Closes the cable end of a small motor inside a turning conveyor tube and ties it to the fixed shaft. Datum: the face that meets the tube bearing's inner ring (17.1 mm outside); positions run into the motor.

- Fixed shaft: knurled stem 11.03 mm, ending at 10.5, with a 6 mm bore for three leads. A ring groove at 6, 8.5 mm at its bottom, takes a 2 × 4 mm spring pin.
- Motor housing: 40 mm bore, 44 mm outside, end face at 10.5. Three dents, 120° apart at 14, are punched into it after fitting.
- Rotor bearing: 15 mm outside, 23 to 28, free to slide. A wave washer, 14.8 × 11.5 mm, fills 22 to 23 behind it.
- The leads must get from shaft to winding; the winding's fittings begin at 28.6.
- Turning round it: the tube, 45.6 mm bore, and, up to 3.3, the tube bearing's boss with its circlip, 23.6 mm inside.
- Air gap between rotor and stator: 0.2 mm.
- Torque: 1.25 N m.
- 20,000 a year.

The leads arrive on the axis, exactly where the rotor bearing sits, so they have to turn off before it. I put a 9 mm chamber behind the socket, close the bearing pocket with a 2 mm floor, and let the leads out through a 6 mm side hole. A notch in the spigot lets the drill reach it, and the housing covers the notch later.

At this volume a die casting in A380 gives chamber, six ribs and stake pockets in one shot, with 3° draft. The pockets open toward the cable end so that the die can draw. Their closed inner ends hold the shield against pulling out and their sides take the torque.

With a 0.2 mm air gap, the 40.05 mm spigot and the 15.01 mm bearing seat must run true, so both are turned in one chucking. The bearing boss stands clear of the spigot except for the ribs. A 44 mm flange stops on the housing's end.

The part in CadQuery (millimetres):

```python
"""Rear shield."""

import cadquery as cq
from math import cos, radians, sin, tan

PRESS = 0.05
BORE_SLIP = 0.01
WALL, BOSS_WALL, RIB, RIBS, ROUND, RIB_ROUND, DRAFT = 2.5, 2, 2.2, 6, 1, 0.8, 3
CHAMFER, LEAD, LEAD_DROP = 0.5, 1, 0.3
CABLE_BEARING_WIDTH = 8
REAR_BEARING_D, REAR_BEARING_WIDTH = 15, 5
BEARING_AT = 1
SHOULDER = 2
SOCKET_D = 11
SOCKET_L = 11
CROSS_PIN_D = 2
CROSS_PIN_Z = 6
HOUSING_D = 44
REAR_SEAT = 40
NOSE_D = 16.5
FLANGE_T = 2
SPIGOT_L = 7.5
LEAD_ROOM = 11
LEAD_HOLE = 6
POCKET_FLOOR = 2
WAVE_ROOM = 1
DENTS = 3
DENT_PUNCH, DENT_DEPTH = 1.5, 0.8
STAKE_IN = 3.5
REAR_SHIELD_AT = BEARING_AT + CABLE_BEARING_WIDTH
HOUSING_AT = REAR_SHIELD_AT + SOCKET_L - WALL + FLANGE_T
WAVE_AT = REAR_SHIELD_AT + SOCKET_L + LEAD_ROOM
ROTOR_AT = WAVE_AT + WAVE_ROOM
REAR_SHIELD_L, LEAD_HOLE_Z = ROTOR_AT + REAR_BEARING_WIDTH - REAR_SHIELD_AT, SOCKET_L + ROUND + CHAMFER + LEAD_HOLE / 2


def lean(height, angle=DRAFT):
    return height * tan(radians(angle))


def half_section(*corners):
    """The face to revolve about z: corners (r, z), or (r, z, fillet)."""
    points = [c[:2] for c in corners]
    section = cq.Sketch().polygon(points + points[:1])
    for r, z, radius in (c for c in corners if len(c) == 3):
        section = section.vertices(cq.selectors.NearestToPointSelector((r, z, 0))).fillet(radius).reset()
    return section


def ribs(bore, rim_d, floor, height):
    """Drafted ribs from the wall round a bore to a casting's rim."""
    inner, outer = (bore + WALL) / 2, (rim_d - WALL) / 2
    return (
        cq.Workplane("XY", origin=(0, 0, floor))
        .polarArray((inner + outer) / 2, 180 / RIBS, 360, RIBS)
        .rect(outer - inner, RIB)
        .extrude(height, taper=DRAFT)
    )


def pockets(z, way):
    """Cast pockets that take a ring of dents; they open along z, the given way."""
    r = DENT_PUNCH + (HOUSING_D - REAR_SEAT) / 2
    x, y, length = r * cos(radians(DRAFT)), r * sin(radians(DRAFT)), SPIGOT_L
    pocket = (
        cq.Workplane("XZ")
        .moveTo(0, -way * r)
        .threePointArc((r * sin(radians(45)), -way * r * cos(radians(45))), (x, -way * y))
        .lineTo(x + lean(length + y), way * length)
        .lineTo(0, way * length)
        .close()
        .revolve(360, (0, 0), (0, 1))
    )
    return (
        cq.Workplane("XY", origin=(0, 0, z))
        .polarArray(HOUSING_D / 2 + DENT_PUNCH - DENT_DEPTH, 0, 360, DENTS)
        .eachpoint(lambda place: pocket.val().moved(place), True)
    )


def rear_shield_body():
    """The leads turn in a chamber behind the closed bearing pocket."""
    rim, seat, socket, back, top = (REAR_SEAT + PRESS) / 2, (REAR_BEARING_D + BORE_SLIP) / 2, SOCKET_D / 2, SOCKET_L - WALL, REAR_SHIELD_L
    flange, shoulder, chamber = back + FLANGE_T, SOCKET_L + LEAD_ROOM, socket - LEAD
    end, floor = flange + SPIGOT_L, shoulder - ROUND
    roof = floor - POCKET_FLOOR
    rib_top = end - LEAD
    section = half_section(
        (socket, 0), (NOSE_D / 2, 0), (NOSE_D / 2 + lean(back), back, ROUND), (HOUSING_D / 2 - lean(FLANGE_T), back), (HOUSING_D / 2, flange),
        (rim, flange), (rim, end - LEAD), (rim - LEAD_DROP, end), (rim - WALL, end), (rim - WALL - lean(end - SOCKET_L), SOCKET_L, ROUND),
        (seat + BOSS_WALL + lean(top - SOCKET_L), SOCKET_L, ROUND), (seat + BOSS_WALL, top), (seat + CHAMFER, top), (seat, top - CHAMFER),
        (seat, shoulder), (seat - SHOULDER, shoulder), (seat - SHOULDER - ROUND, floor, ROUND), (0, floor),
        (0, roof), (chamber - lean(roof - SOCKET_L), roof, ROUND), (chamber, SOCKET_L), (socket, SOCKET_L))

    def rib_joint(edge):
        """Where a rib's sides and top run into the boss and the rim."""
        if edge.geomType() == "CIRCLE":
            return abs(edge.Center().z - rib_top) < 1e-3 and edge.radius() < rim - 1
        return edge.geomType() != "LINE"

    return (
        cq.Workplane("XZ")
        .placeSketch(section)
        .revolve(360, (0, 0), (0, 1))
        .union(ribs(REAR_BEARING_D, REAR_SEAT, SOCKET_L, rib_top - SOCKET_L))
        .edges()
        .filter(rib_joint)
        .fillet(RIB_ROUND)
    )


def drill_notch():
    """A gap in the rear shield's spigot, which lets the drill reach the chamber; the housing covers it."""
    return (
        cq.Workplane("XY", origin=(-REAR_SEAT / 2, 0, LEAD_HOLE_Z - LEAD_HOLE / 2 - LEAD_DROP))
        .rect(4 * WALL, LEAD_HOLE + 2 * LEAD_DROP)
        .extrude(SPIGOT_L, taper=-DRAFT)
        .faces("<Z")
        .edges()
        .fillet(ROUND)
    )


shield = (
    rear_shield_body()
    .cut(drill_notch())
    .cut(pockets(HOUSING_AT + STAKE_IN - REAR_SHIELD_AT, -1))
)
for d, z, way in ((CROSS_PIN_D, CROSS_PIN_Z, 1), (LEAD_HOLE, LEAD_HOLE_Z, -1)):
    shield = shield.cut(cq.Workplane("YZ", origin=(0, 0, z)).circle(d / 2).extrude(way * REAR_BEARING_D))

result = shield
```
